Each suction cup of a panel gripper hangs on an arm of its own, which must let the cup move at least 15 mm in or out from a middle position 92 mm from the frame's M6 screw. The cup's holder has an M8 stem that stands 22 mm above the arm's underside and must also take a 1.6 mm washer and a 9.2 mm lock nut; it pulls with at most 15 N, the cup's full suction. The arm is clamped flat against the frame's underside by a washer 18 across, with about 1.2 kN, and should hide little of the panel from the operator. With ten to a gripper, 6,000 are needed a year.

A flat strip with a hole and a slot does the whole job, so one laser cut makes it. Clear acrylic keeps the panel's edge in sight.

The stem limits the thickness: 22 less washer and nut leaves 11.2, and I use 10. The strip is 20 wide and 134 long. An 8.4 hole takes the stem; the slot is 7.2 wide and lets the screw travel 36, so the cup moves 18 either way. The single screw also lets the arm swing to suit a panel.

With the cup fully out, 15 N acts 101 mm from the washer's rim. The section beside the slot is 12.8 x 10, so the stress is 1,515 / 213 = 7 MPa, and only for the moment of release.

The clamping load lasts. 1.2 kN on the 129 mm² of washer that bears beside the slot is 9 MPa, just under the 10 I allow, so the nut must be tightened by torque.

CAD program (FreeCAD, mm):

```python
"""Cup arm."""

import FreeCAD as App
import Part
from FreeCAD import Vector

FRAME = 10
ARM_WIDTH, ARM_REACH, ARM_END, ARM_SLOT = 20, 92, 12, 36
STEM_THREAD = 8

arm = Part.makeBox(
    ARM_REACH + ARM_SLOT / 2 + 2 * ARM_END, ARM_WIDTH, FRAME,
    Vector(-ARM_END, -ARM_WIDTH / 2, 0),
)
arm = arm.makeFillet(2, [e for e in arm.Edges if e.BoundBox.ZLength > FRAME / 2])

stem_hole = Part.makeCylinder(STEM_THREAD / 2 + 0.2, FRAME + 2, Vector(0, 0, -1))

r = 7.2 / 2
x0, x1 = ARM_REACH - ARM_SLOT / 2, ARM_REACH + ARM_SLOT / 2
slot_wire = Part.Wire([
    Part.LineSegment(Vector(x0, -r, -1), Vector(x1, -r, -1)).toShape(),
    Part.Arc(Vector(x1, -r, -1), Vector(x1 + r, 0, -1), Vector(x1, r, -1)).toShape(),
    Part.LineSegment(Vector(x1, r, -1), Vector(x0, r, -1)).toShape(),
    Part.Arc(Vector(x0, r, -1), Vector(x0 - r, 0, -1), Vector(x0, -r, -1)).toShape(),
])
slot = Part.Face(slot_wire).extrude(Vector(0, 0, FRAME + 2))

result = arm.cut(stem_hole).cut(slot)
Part.show(result)
```
